We need the piece that holds a vent-gas tube on the valve of a small vacuum pump. The tube is flexible, 4 mm outside and 2.5 mm inside, and brings dry nitrogen at 0.5 bar gauge. It comes off for service.

The tube pushes over a barb on a nickel-plated brass fitting. Measured outward from the fitting's shoulder, along its axis:
- 0 to 7.2 mm: M6 x 0.75 male thread, with a relief in the first 1.2 mm
- 7.2 to 9.8 mm: neck, 2.9 mm diameter
- 9.8 to 10.2 mm: bead, 3.5 mm diameter
- 10.2 to 11.7 mm: taper down to 2.4 mm diameter

Your piece must keep the tube tight on the bead. A solenoid coil lies 17.5 mm from the axis on one side, and the pump's mounting plane 19 mm on the other. Expect 5 to 40 C, with bakes at 80 C. Quantity: 600 a year.

Gas pressure hardly loads this joint: 0.05 N/mm2 on the 3.5 mm bead is 0.5 N. 

On the bead the tube swells to about sqrt(3.5² + 4² - 2.5²) = 4.7 mm. It passes through the 5.25 mm core hole, then meets a cone that narrows to 4.2 mm over 0.9 mm. With the nut 0.3 mm off the shoulder, the cone leaves 0.47 mm radially at the bead's outer edge for a wall of 0.6 mm, so the tube is pinched there. The 4.2 mm mouth lets the nut slide along the unstretched tube.

The thread is 8 mm deep and the stud enters 6.9 mm, so the nut clamps before it bottoms.

I turn it from 8 mm hexagonal brass bar, which cuts freely and brings its own spanner flats. Beyond the first 3.4 mm the body is 7.8 mm, small enough to clean up the flats, and knurled for fingers. Nickel plating matches the fitting.

The part in CadQuery (millimetres):

```python
"""Knurled nut."""

import math

import cadquery as cq

NUT_R, NUT_L, NUT_AF, NUT_HEX, NUT_CONE, NUT_TIP_R = 3.9, 11.5, 8, 3.4, 2.4, 2.9
KNURLS, KNURL_ROW, KNURL_DEPTH = 20, 0.6, 0.25
CLAMP_CONE = 0.9
NUT_THREAD = 6
NUT_PITCH = 0.75
NUT_TAPPED = 8
NUT_DRILLED = 9.2
NUT_MOUTH = 4.2
NUT_CLAMP = [((NUT_THREAD - NUT_PITCH) / 2, NUT_DRILLED), (NUT_MOUTH / 2, NUT_DRILLED + CLAMP_CONE)]
NUT_OUTSIDE = [(NUT_TIP_R, NUT_L), (NUT_R, NUT_L - NUT_CONE), (NUT_R, NUT_HEX)]


def turned(profile):
    return cq.Workplane("XZ").polyline(profile).close().revolve(360, (0, 0), (0, 1))


def hexagon(af, z, height):
    corners = af / math.cos(math.radians(30))
    return cq.Workplane("XY", origin=(0, 0, z)).polygon(6, corners).extrude(height)


# a diamond-shaped pit, its walls sloping in at 50 degrees
diamond_r = KNURL_ROW - 0.1
floor_r = diamond_r - KNURL_DEPTH * math.tan(math.radians(50)) * math.sqrt(2)
diamond = (
    cq.Workplane("YZ", origin=(0.05, 0, 0))
    .polygon(4, 2 * diamond_r)
    .workplane(offset=-KNURL_DEPTH)
    .polygon(4, 2 * floor_r)
    .loft(ruled=True)
)

rows = range(1, int((NUT_L - NUT_CONE - NUT_HEX) / KNURL_ROW))
knurls = [
    diamond.val().moved(
        cq.Location((0, 0, NUT_HEX + i * KNURL_ROW), (0, 0, 1), (i + 0.5) * 180 / KNURLS + j * 360 / KNURLS)
        * cq.Location((NUT_R, 0, 0))
    )
    for i in rows
    for j in range(KNURLS)
]

bore = turned(
    [
        (0, 0),
        (NUT_THREAD / 2, 0),
        (NUT_THREAD / 2, NUT_TAPPED),
        (NUT_CLAMP[0][0], NUT_TAPPED),
        *NUT_CLAMP,
        (NUT_MOUTH / 2, NUT_L),
        (0, NUT_L),
    ]
)

nut = (
    turned([(0, NUT_L)] + NUT_OUTSIDE + [(0, NUT_HEX)])
    .union(hexagon(NUT_AF, 0, NUT_HEX))
    .cut(cq.Workplane("XY").newObject(knurls))
    .cut(bore)
)

result = nut
```
